A 52 kg counterweight slides along a lever that people walk past, and nobody may reach it. Two half covers close round it; this is one half. Origin: the lever's pivot and mid-plane, x along the lever, z up, y outward.

- The weight sweeps x 287 to 777, z −128 to 83, y to 120; within y 40 it reaches down to z −131. Foremost, its front slopes from x 287, z −23 up to x 401, z 83; rearmost, its back runs from x 777, z −108 over x 767, z −36 to x 714, z 83.
- The other half meets this one at y 0.
- M5 threads stand at y 127: x 300, z −54; x 696, z 92; x 696, z −117.
- The lever's head enters from the front: 37 mm to each side, down to z −112, ending at x 355. There its top lies at z 56, and at z 50 over the middle 44 mm; forward its sides rise to z 112 at x 275. A 40 mm link, pivoted at x 260, z 0, folds down above it to 45°.
- A 5 mm cable enters at x 380, z −156 and runs rearward under the weight.
- A moving beam passes at y 148, and a cable on its near face at y 141.
- Knocks from trolleys, wiping with disinfectant.
- 200 a year; tooling must stay cheap.

A deep, smooth half-shell about half a metre long at 200 a year suits vacuum forming: one single-sided form, against a very large mould. I use ABS, which takes knocks and disinfectant. The shell's surface is about 2.2 times its opening (0.30 m² to 0.135 m²), so the drawn 3 mm wall needs a 6 mm sheet, which averages 2.7 mm once formed; a 3 mm sheet would average only 1.4 mm.

The flat outer wall lies at y 130, so its inside clears the weight by 7 mm and its outside the beam by 18 mm and the beam's cable by 11 mm. The drafted sides come closer: under the sloping roof 2 mm is left at the weight's outer edge, so the sheet is drawn over a male form, which keeps the inside true. All sides have 3° of draft and the outline's corners have radii of at least 20 mm, so the sheet releases and does not thin too far. Below, a narrower keel down to z −184 houses the cable, with a small notch where it enters.

The front is notched for the lever's head, and the roof slopes down toward it to pass under the folded link. The rim stops 0.3 mm short of the mid-plane, so the two halves do not fight each other. A formed wall varies in thickness, so each screw gets an 11 mm spot face, 0.5 mm deep, milled from outside.

Both notches are kept tight, to keep fingers out. The head's notch ends at x 357, 2 mm behind the lever's head, which leaves 4.4 mm between the roof's edge and the head. Run on to x 375, it would leave a gap of 14 mm, 44 mm wide, just where the weight runs up against the head. The cable's notch is 8 × 8 mm over both halves, centred on the cable, which leaves 1.5 mm all round; one of 16 × 14 mm would let a finger in beside the cable, 18 mm below the weight. Both openings span the two halves, so the other half's designer is asked for the same two notches: the head's to end at x 357, and the cable's to reach 4 mm from the mid-plane and 4 mm above and below the cable's middle.

The part in CadQuery (millimetres):

```python
"""Far shell."""

import math
import cadquery as cq

MOULD_DRAFT = 3
SKIN = 3
CROSS_HEAD = 355
LINK_HALF = 37
SCREW_Z = -54
GUIDE_END = 690
END_PLATE_T = 12
SHELL_PILLAR, SHELL_START, KEEL_START, KEEL_HALF, KEEL_Z = 90, 275, 380, 61, -184
SHELL_HALF = LINK_HALF + SHELL_PILLAR + SKIN
SHELL_NOSE, SHELL_WINDOW = -18, (40, -112, 62)  # the cover closes round the lever's head, and its roof slopes under the folded link
KEEL_LEAD_Z = -156
END_ARMS = (92, -117)  # heights of the two rear screws
SHELL_SPOTS = [(SHELL_START + 25, SCREW_Z), *[(GUIDE_END + END_PLATE_T / 2, z) for z in END_ARMS]]
SPOT_FACE = 0.5  # a true seat for each screw in the formed wall


def corner(before, at, after, radius):
    """Start, middle and end of the arc that rounds a corner."""
    u, v = (before - at).normalized(), (after - at).normalized()
    half = u.getAngle(v) / 2
    reach = radius / math.tan(half)
    arc = at + u * reach, at + (u + v).normalized() * (radius / math.sin(half) - radius), at + v * reach
    return [(p.x, p.y) for p in arc]


def contour(level, *corners):
    """A polygon of (x, z, corner radius) at a level of y."""
    at = [cq.Vector(x, z) for x, z, _ in corners]
    outline = cq.Workplane("XZ", origin=(0, level, 0))
    for k, (_, _, radius) in enumerate(corners):
        start, middle, end = corner(at[k - 1], at[k], at[(k + 1) % len(at)], radius)
        outline = outline.lineTo(*start) if k else outline.moveTo(*start)
        outline = outline.threePointArc(middle, end)
    return outline.close()


def weight_shell_form(wall, past=0):
    """Half of the counterweight's cover, with the keel that the cable lies in."""
    body = contour(-past, (SHELL_START, -140, 20), (794, -142, 22), (780, -36, 400), (708, 127, 22), (432, 127, 20), (SHELL_START, SHELL_NOSE, 20))
    keel = contour(-past, (KEEL_START, KEEL_Z, 20), (774, KEEL_Z, 36), (778, -80, 20), (KEEL_START, -80, 20))
    shrink = wall - past * math.tan(math.radians(MOULD_DRAFT))
    if shrink:
        body, keel = body.offset2D(-shrink), keel.offset2D(-shrink)
    body = body.extrude(-(SHELL_HALF - wall + past), taper=MOULD_DRAFT).faces(">Y").edges().fillet(12 - wall)
    keel = keel.extrude(-(KEEL_HALF - wall + past), taper=MOULD_DRAFT).faces(">Y").edges().fillet(12 - wall)
    return body.union(keel)


shell = weight_shell_form(0).cut(weight_shell_form(SKIN, 10))

# the roof reaches down to the head, so that no finger gets in
half, low, high = SHELL_WINDOW
window = (
    cq.Workplane("YZ", origin=(SHELL_START - 10, 0, (low + high) / 2))
    .rect(2 * half, high - low)
    .extrude(CROSS_HEAD + 2 - (SHELL_START - 10))
)

# close round the 5 mm cable
cable = cq.Workplane("YZ", origin=(KEEL_START - 10, 0, KEEL_LEAD_Z)).rect(8, 8).extrude(22)

parting = cq.Workplane("XZ", origin=(450, 0, 0)).rect(900, 600).extrude(0.3, both=True)

# M5 clearance holes and their seats
outside = (0, SHELL_HALF + 1, 0)
screw_holes = cq.Workplane("XZ", origin=outside).pushPoints(SHELL_SPOTS).circle(5.5 / 2).extrude(SKIN + 2)
seats = cq.Workplane("XZ", origin=outside).pushPoints(SHELL_SPOTS).circle(11 / 2).extrude(1 + SPOT_FACE)

result = shell.cut(window).cut(cable).cut(parting).cut(screw_holes).cut(seats)
```
